Turning a knob on a rotary evaporator swings its drive head about a hinge. This part carries the knob's rotation to a nut on the head. Positions run from the axis of a swivel on the stand, positive toward the knob.

- Swivel: a 12 mm barrel, cross-bored 6.02 mm. The part turns in it but must not slide through.
- Knob: its 6 mm bore runs from 6.1 to 39 mm. A 2 mm cross pin at 22 mm joins the two.
- Nut: a 12 mm brass barrel, tapped M6 × 1. Its centre travels from −25 to −43 mm, and the part must stop it at −25.
- A thin M6 nut, 3 mm thick with its face at −49 mm, forms the other stop.
- The eyes that hold the brass nut are 14 mm apart.
- Load: 300 N, pushing from nut to swivel.
- The angle must hold with the knob released.
- Yearly need: 800. Ethanol is used for cleaning.

The spindle needs a thread, a journal and something to take the thrust between them. A collar 10 mm across does that last job twice. One end bears on the swivel at −6 mm, and the other stops the brass nut at −19 mm. It fits between the 14 mm eyes. The knob's end face holds the spindle the other way.

The journal is 5.96 mm, for 0.06 mm of play in the swivel, and runs on into the knob, with a 2 mm cross hole for the pin. The M6 × 1 thread has a lead angle of 3.4°, so it holds the head by friction. It ends at −53 mm, 1 mm beyond the stop nut.

A relief 2 mm wide and 4.6 mm across lets the threading tool run out before the collar. It is the weakest section under thrust: 300 / 16.6 = 18 MPa, which is low for steel.

Stainless 303 turns well and needs no plating against ethanol.

CAD program (build123d, mm):

```python
"""Spindle."""

from math import cos, radians, sin
from build123d import *

SLOPE, AXIS_Z = 30, 260
DOWN = Vector(cos(radians(SLOPE)), 0, -sin(radians(SLOPE)))
AXIS = Plane((0, 0, AXIS_Z), x_dir=(0, 1, 0), z_dir=DOWN).location
HINGE_AT, NUT_AT, SPINDLE_Y = (34.5, 9.5), (-14, 5), 80
HINGE, NUT = ((AXIS * Pos(SPINDLE_Y, *at)).position for at in (HINGE_AT, NUT_AT))
SWIVEL = Vector(32, SPINDLE_Y, 250)
BARREL_D = 12
NUT_TRAVEL = (-8, 10)
REACH = (SWIVEL - NUT).length
STOP_NUT_Z = -REACH + NUT_TRAVEL[0] - BARREL_D / 2
KNOB_PIN_Z = 22
X = Vector(1, 0, 0)
SUBTRACT = Mode.SUBTRACT


def outline(points):
    """A face through (x, y), rounded corners (x, y, radius) and arcs (x, y, x between, y between)."""
    with BuildSketch() as sketch:
        with BuildLine():
            for a, b in zip(points[-1:] + points, points):
                ThreePointArc(a[:2], b[2:], b[:2]) if len(b) == 4 else Line(a[:2], b[:2])
        make_face()
        for x, y, radius in (p for p in points if len(p) == 3):
            fillet(sketch.vertices().sort_by_distance((x, y, 0))[0], radius)
    return sketch.sketch


def spun(profile):
    """A closed profile of (r, z), revolved about z."""
    with BuildPart() as part:
        revolve(Plane.XZ * outline(profile), Axis.Z)
    return part.part


def filled(profile):
    """An open profile, closed to the axis and revolved."""
    return spun([(0, profile[0][1])] * (profile[0][0] > 0) + profile + [(0, profile[-1][1])] * (profile[-1][0] > 0))


def facing(at, way):
    return Plane(tuple(at), z_dir=tuple(way)).location


def hole(at, along, d, depth, **more):
    return {"at": tuple(at), "along": tuple(along), "d": d, "depth": depth, **more}


def drill(holes):
    for h in holes:
        r, sunk = h.get("ream", h["d"]) / 2, h.get("countersink", 0) / 2
        mouth = [(r, -1)]
        if "tap" in h:
            mouth = [(h["tap"] / 2, -1), (h["tap"] / 2, h["tap_depth"]), (r, h["tap_depth"])]
        if sunk:
            mouth = [(sunk, -1), (sunk, 0), (r, sunk - r)]
        add(facing(h["at"], h["along"]) * filled(mouth + [(r, h["depth"]), (0, h["depth"] + 0.6 * r)]), mode=SUBTRACT)


COLLAR_Z = -REACH + NUT_TRAVEL[1] + BARREL_D / 2
SPINDLE_TIP, SPINDLE_END = round(STOP_NUT_Z - 4, 1), 38
SPINDLE_PROFILE = [(0, SPINDLE_TIP), (2.3, SPINDLE_TIP), (3, SPINDLE_TIP + 0.7), (3, COLLAR_Z - 2), (2.3, COLLAR_Z - 2), (2.3, COLLAR_Z), (5, COLLAR_Z),
                   (5, -BARREL_D / 2), (2.98, -BARREL_D / 2), (2.98, SPINDLE_END - 0.5), (2.5, SPINDLE_END), (0, SPINDLE_END)]
PIN_HOLE = [hole((6, 0, KNOB_PIN_Z), -X, 2, 13)]

with BuildPart() as part:
    add(spun(SPINDLE_PROFILE))
    drill(PIN_HOLE)

result = part.part
```
